- Gives one key of an instrument's silicone keypad its click, and closes that key's circuit. Nine keys on each of 3,000 instruments make 27,000 a year.
- Datum: the circuit board's face. The board has a ring-shaped pad and, inside it, a separate centre pad. The two must be joined only while the key is pressed.
- The piece lies loose in a round pocket, 8.2 mm across. Beyond 2.5 mm from the centre, a film closes the pocket 0.25 mm above the board.
- A silicone peg with a 2 mm tip presses on the centre. At rest it ends 0.46 mm above the board, and must not touch.
- The finger should feel about 4 N and then a clear drop. The key's own web takes about 1 N of that.
- It must spring back by itself, at 10 to 40 °C.

Spring and switch can be one piece here: a shallow steel dome whose rim stands on the ring pad, and whose crown snaps down onto the centre pad.

It is blanked from hard 301 strip, crowned in a die and nickel-plated for contact. Hard-rolled 301 gives the spring without heat treatment.

The dome is 8 mm across, 0.06 mm thick and rises 0.25 mm, about four times its thickness, so it gives way with a snap. I estimate 2.6 N at that point, to be tested; with the web's 1 N the finger feels nearly 4 N. The centre pad stops the crown when it is about flat, before it can turn inside out, so it springs back.

Its top is 0.31 mm above the board, which leaves 0.15 mm under the resting peg. At 2.5 mm from the centre it is 0.06 + 0.25 x (1 - 2.5² / 4²) = 0.21 mm high, and clears the film by 0.04 mm.

The model, in build123d:

```python
"""Key dome. Its rim stands on a ring of the board, and its crown snaps through onto the pad inside"""

from build123d import *

DOME_D, DOME_T, DOME_RISE = 8, 0.06, 0.25  # a snap dome under each key


def dome_crown(rim):
    """A stub with a dome's curve for its top, which ends at z = rim."""
    with BuildPart() as stub:
        with BuildSketch(Plane.XZ):
            with BuildLine():
                crown = TangentArc((0, rim + DOME_RISE), (DOME_D / 2, rim), tangent=(1, 0))
                Polyline(crown @ 1, (DOME_D / 2, -DOME_D), (0, -DOME_D), crown @ 0)
            make_face()
        revolve(axis=Axis.Z)
    return stub.part


with BuildPart() as dome:
    add(dome_crown(DOME_T))
    add(dome_crown(0), mode=Mode.SUBTRACT)

result = dome.part
```
